Along the front of a gantry beam, a robot carriage passes under the guardrail. The guard's lower bar therefore spans that gap and needs a support at each end. Datum: the beam's top face, z = 0, and its front edge, y = 0, with plus y toward the back.

- The bar is a 120 x 40 mm tube, 120 mm across, lying from y = −59 to 61 and z = 160 to 200. Its end butts against the side of the support.
- Below the beam's top, a 10 mm web runs along it at y = 25 to 35. An 8 mm cross wall meets that web directly under the support.
- The carriage passes behind, with its foremost pipe at y = 105.
- Worst load: 500 N outward on a handrail 940 mm up, all taken by one support.
- 40 a year.

The bar overhangs the beam's front edge by 59 mm, so the support has to lean out as it rises. A single 12 mm plate on edge does that, laser-cut from S235 with no bends.

Its foot is 75 mm long, from the beam's edge to y = 75. It crosses the beam's web and lies in line with the cross wall, so the load goes into both instead of bending the top plate. The back edge rises straight and stays 30 mm clear of the carriage.

The head reaches at least 10 mm past the tube's outline, which leaves a land for a fillet weld all round its end.

A 500 N push at 940 mm gives 470 N·m at the foot. Over a section of 12 x 75² / 6 = 11,250 mm³, that is 42 MPa.

The part in CadQuery (millimetres):

```python
"""Guard bracket. x as y on the beam, but from the beam's middle; y up, from the floor. The brief's datum lies at x = -600, y = 4680."""

import cadquery as cq

BEAM_W = 1200
BEAM_TOP_Z = 4680
SPAN_SECTION, SPAN_Y, SPAN_Z = (120, 40, 4), -599, 4840  # the front guard's low bar spans the carriage's way, so it is a stiff tube
GUARD_BRACKET_T = 12
GUARD_BRACKET_FOOT = 75
GUARD_BRACKET_LAND = 10

edge, (width, height, _), land = -BEAM_W / 2, SPAN_SECTION, GUARD_BRACKET_LAND
inner, outer, top = edge + GUARD_BRACKET_FOOT, SPAN_Y - width / 2 - land, SPAN_Z + height + land

result = (
    cq.Workplane("XY")
    .polyline([(inner, BEAM_TOP_Z), (inner, top), (outer, top), (outer, SPAN_Z - land), (edge, BEAM_TOP_Z)])
    .close()
    .extrude(GUARD_BRACKET_T)
)
```
